Between a swivelling wheel carrier and the fixed gearbox above it, this part carries 10 N of a robot vacuum's weight and gives the swivel a steady drag of about 10 N mm, so that the carrier doesn't wander. On the swivel's axis, with the carrier's flat acetal top as zero, the gearbox's nylon face lies 1 mm above and is 14.8 mm across with a 10 mm opening, and a 9 mm neck passes through both. The carrier swings only now and then, at up to 60 rpm, with some grease about, and 60,000 robots a year take one each.

The drag sets the size. The load rests on a ring between 10 and 14.8 mm across, at a mean radius of 6.2 mm. With a friction of 0.15 to 0.2, 10 N gives 9 to 12 N mm, which is the drag that is wanted. It needs no spring, but it must be tested with the grease.

Nylon slides well on the acetal below, and the pressure is only 10 N over 94 mm², about 0.1 MPa. So a plain moulded PA6 ring is enough. It fills the 1 mm gap and is 15 mm across, just wider than the face above it, so that the whole of that face bears on it. The 9.3 mm bore clears the neck by 0.15 mm all round, which centres the ring and leaves it free to turn on either face.

The part in OpenSCAD (millimetres):

```openscad
// Thrust washer.

$fn = 96;

NECK_D = 9;
WASHER_D = 15;
WASHER_T = 1;  // under the robot's weight it drags with 10 N mm
eps = 0.01;

difference() {
    cylinder(d = WASHER_D, h = WASHER_T);
    translate([0, 0, -eps])
        cylinder(d = NECK_D + 0.3, h = WASHER_T + 2 * eps);
}
```
